The hollow front left arm of a small drone needs its underside closed, and the drone must stand on it. Origin: the arm's fold axis at the level of its top; x outward, y toward the tail, z up. The arm is a channel 9 mm wide centred on y -4.3, ending in a cup at (74, -4.3), 19.4 mm outside and 17.2 inside. Its walls end at z -9.2 up to x 20 and at z -13.4 from x 27. The 10.5 mm hub stays open. Screws of 1.4 mm come from above at x 14.5 and 56.5, through bosses that end at z -3. Three leads pass above, from cup to beam. In the cup, the heads of the motor's screws reach down to z -5.6. The ground is at z -50.5; the drone should touch it at (77.5, -2.8), and that support meets the body when folded. One corner may take 0.85 N, plus sideways knocks on landing. Quantity: 200,000 a year.

Cover and leg are one ABS moulding, which saves a joint just where landings hit. The plate is 1.1 mm thick and steps down with the arm between x 20 and 27. Two 3 mm bosses rise to meet those in the arm and take the screws.

The leg is 36 mm long and tapers from 6.2 x 9 to 3.8 x 6 mm. It is hollow from above for 35 mm, with 1 mm walls and an end 1 mm thick, so that it does not shrink and mark the outside. A hollow of 28 mm would leave the last 8 mm solid and about 4 mm thick, four times the wall: that lump would sink and slow every shot.

A sideways knock on a leg this long would pry the plate off its nearest screw, 21 mm away. So a ring 16.9 mm across stands 6 mm up inside the cup and passes the knock to the cup's wall. It is open toward the beam for the leads, and a cross rib stiffens it next to the leg.

CAD program (FreeCAD, mm):

```python
"""Front left cover. Drawn as its mirror image, with y toward the nose; the last step mirrors it into the brief's axes."""

import math
import FreeCAD as App
import Part
from FreeCAD import Vector

WALL = 1.1
FINE_DRAFT = 0.6  # degrees, on ribs, posts and bores
ST14 = dict(pilot=1.1, boss=3.0)
ARM_TOP = 50.5
ARM_L = 74
DOG_LEG = 4.3
ARM_W = 9
ARM_DEPTH = 14.5
ROOT_DEPTH = 10.3
KEEL = (20, 27)  # the beam deepens between these stations
LEAD_Y, TRAIL_Y = DOG_LEG + ARM_W / 2, DOG_LEG - ARM_W / 2
NECK_LEAD, NECK_TRAIL = [(10, LEAD_Y), (-0.5, 4.2)], [(1.5, -4.3), (14, TRAIL_Y)]
ARM_SCREWS = (14.5, 56.5)
ARM_BOSS_Z = -3.0
HUB_D = 10.4
CUP_D, CUP_FLARE_R = 19.4, 9
LEG_OUT, LEG_AFT, LEG_TOP, LEG_TIP = 3.5, 1.5, (6.2, 9), (3.8, 6)
LEG_CORE, LEG_SPIGOT = 35, 6  # depth of the hollow, which leaves the leg's end 1 thick; height of the ring that stands in the cup


def tan(degrees):
    return math.tan(math.radians(degrees))


def rect(x0, x1, y0, y1):
    return [(x0, y0), (x1, y0), (x1, y1), (x0, y1)]


def around(x, y, w, d):
    return rect(x - w / 2, x + w / 2, y - d / 2, y + d / 2)


def inset(points, by):
    """An anticlockwise outline moved inward."""
    ways = [(Vector(*b, 0) - Vector(*a, 0)).normalize() for a, b in zip(points, points[1:] + points[:1])]
    moved = []
    for k, (x, y) in enumerate(points):
        u, v = ways[k - 1], ways[k]
        turn = u.x * v.y - u.y * v.x
        moved.append((x + by * (v.x - u.x) / turn, y + by * (v.y - u.y) / turn))
    return moved


def bend(before, corner, after, r):
    """Start, middle and end of the arc that rounds a corner to r."""
    u, v = (before - corner).normalize(), (after - corner).normalize()
    half = u.getAngle(v) / 2
    cut = r / math.tan(half)
    return corner + u * cut, corner + (u + v).normalize() * (r / math.sin(half) - r), corner + v * cut


def joined(runs):
    """A closed wire through arcs (three points each) and sharp corners (one point each), with straight lines between."""
    edges = []
    for run, following in zip(runs, runs[1:] + runs[:1]):
        if len(run) == 3:
            edges.append(Part.Arc(*run).toShape())
        if not run[-1].isEqual(following[0], 1e-6):
            edges.append(Part.makeLine(run[-1], following[0]))
    return Part.Wire(edges)


def rim(points, z, r=0):
    """An outline at height z, its corners rounded to r."""
    corners = [Vector(x, y, z) for x, y in points]
    if not r:
        return Part.makePolygon(corners + corners[:1])
    return joined([bend(before, corner, after, r) for before, corner, after in zip(corners[-1:] + corners, corners, corners[1:] + corners[:1])])


def drafted(points, root, tip):
    """An outline at height root, raised or sunk to tip, narrowing by its draft."""
    narrow = abs(tip - root) * tan(FINE_DRAFT)
    return Part.makeLoft([rim(points, root), rim(inset(points, narrow), tip)], True, True)


def peg(x, y, root, tip, d, lean=FINE_DRAFT, at_tip=False):
    """A round boss, post or cored hole of diameter d at its root, or at its tip."""
    height = abs(tip - root)
    narrow = height * tan(lean)
    r = d / 2 + narrow * at_tip
    base, way = Vector(x, y, root), Vector(0, 0, math.copysign(1, tip - root))
    return Part.makeCone(r, r - narrow, height, base, way) if lean else Part.makeCylinder(r, height, base, way)


def pilot(x, y, mouth, bottom, size):
    """The hole for a thread-forming screw, with its lead-in."""
    return peg(x, y, mouth, bottom, size["pilot"], 0).fuse(peg(x, y, mouth, mouth + math.copysign(0.3, bottom - mouth), size["pilot"] + 0.4, 40))


def arm_plan(wall=0.0):
    """Neck, beam and motor cup seen from above."""
    beam = inset([*NECK_TRAIL, (ARM_L, TRAIL_Y), (ARM_L, LEAD_Y), *NECK_LEAD], wall)
    beam = [Vector(x, y, 0) for x, y in beam]
    cup, cup_r, flare_r = Vector(ARM_L, DOG_LEG, 0), CUP_D / 2 - wall, CUP_FLARE_R + wall
    rise = ARM_W / 2 - wall + flare_r
    run = math.sqrt((cup_r + flare_r) ** 2 - rise ** 2)

    def flare(side):
        """The arc from the beam's edge to the cup."""
        centre = cup + Vector(-run, side * rise, 0)
        to_beam, to_cup = Vector(0, -side, 0), (cup - centre).normalize()
        return [centre + way * flare_r for way in (to_beam, (to_beam + to_cup).normalize(), to_cup)]

    trail, lead = flare(-1), flare(1)
    return joined([
        (beam[0],),
        bend(beam[0], beam[1], beam[2], 4),
        trail,
        (trail[2], cup + Vector(cup_r, 0, 0), lead[2]),
        lead[::-1],
        bend(beam[3], beam[4], beam[5], 4),
        (beam[5],),
    ])


def under_keel(lift=0.0):
    """The arm's stepped underside, seen from the side."""
    profile = [(-20, lift - ROOT_DEPTH), (KEEL[0] + lift / 3, lift - ROOT_DEPTH), (KEEL[1] + lift / 3, lift - ARM_DEPTH), (110, lift - ARM_DEPTH)]
    return [Vector(x, -40, z) for x, z in profile]


def leg(wall=0.0, length=ARM_TOP - ARM_DEPTH):
    def section(depth):
        w, d = (a + (b - a) * depth / (ARM_TOP - ARM_DEPTH) - 2 * wall for a, b in zip(LEG_TOP, LEG_TIP))
        return rim(around(ARM_L + LEG_OUT, DOG_LEG - LEG_AFT, w, d), -ARM_DEPTH - depth, 0.42 * w)
    return Part.makeLoft([section(-0.5 - 2 * bool(wall)), section(length)], True, True)


# the arm's floor, one wall thick
skin = under_keel() + under_keel(WALL)[::-1]
skin = Part.Face(Part.makePolygon(skin + skin[:1])).extrude(Vector(0, 80, 0))
cover = Part.Face(arm_plan(0.03)).extrude(Vector(0, 0, -20)).common(skin)
cover = cover.cut(peg(0, 0, -ARM_DEPTH, 0, HUB_D + 0.6, 0)).removeSplitter()
cover = cover.makeChamfer(0.5, [e for e in cover.Edges if abs(e.CenterOfMass.z + ARM_DEPTH) < 0.01 and e.CenterOfMass.x > KEEL[1] + 1])

for x in ARM_SCREWS:
    cover = cover.fuse(peg(x, DOG_LEG, 0.5 - (ROOT_DEPTH if x < KEEL[0] else ARM_DEPTH), ARM_BOSS_Z, ST14["boss"], at_tip=True))
    cover = cover.cut(pilot(x, DOG_LEG, ARM_BOSS_Z, ARM_BOSS_Z - 4.6, ST14))

# a ring that stands in the cup, open toward the beam, and a rib across it take a knock on the leg
foot, top, outside = 0.5 - ARM_DEPTH, WALL + LEG_SPIGOT - ARM_DEPTH, CUP_D - 2 * WALL - 0.3
ring = peg(0, 0, foot, top, outside).common(drafted(rect(-4.6, 12, -12, 12), foot, top))
rib = drafted(around(LEG_OUT - LEG_TOP[0] / 2 + 0.3, 0, 1.3, CUP_D), foot, top)
ring = ring.cut(peg(0, 0, top, foot, outside - 2.3).cut(rib))
cover = cover.fuse(ring.translated(Vector(ARM_L, DOG_LEG, 0))).removeSplitter()

post = leg()
post = post.makeFillet(0.8, [e for e in post.Edges if abs(e.CenterOfMass.z + ARM_TOP) < 0.01])
cover = cover.fuse(post).removeSplitter()
cover = cover.cut(leg(1.0, LEG_CORE))

result = cover.mirror(Vector(0, 0, 0), Vector(0, 1, 0))
Part.show(result)
```
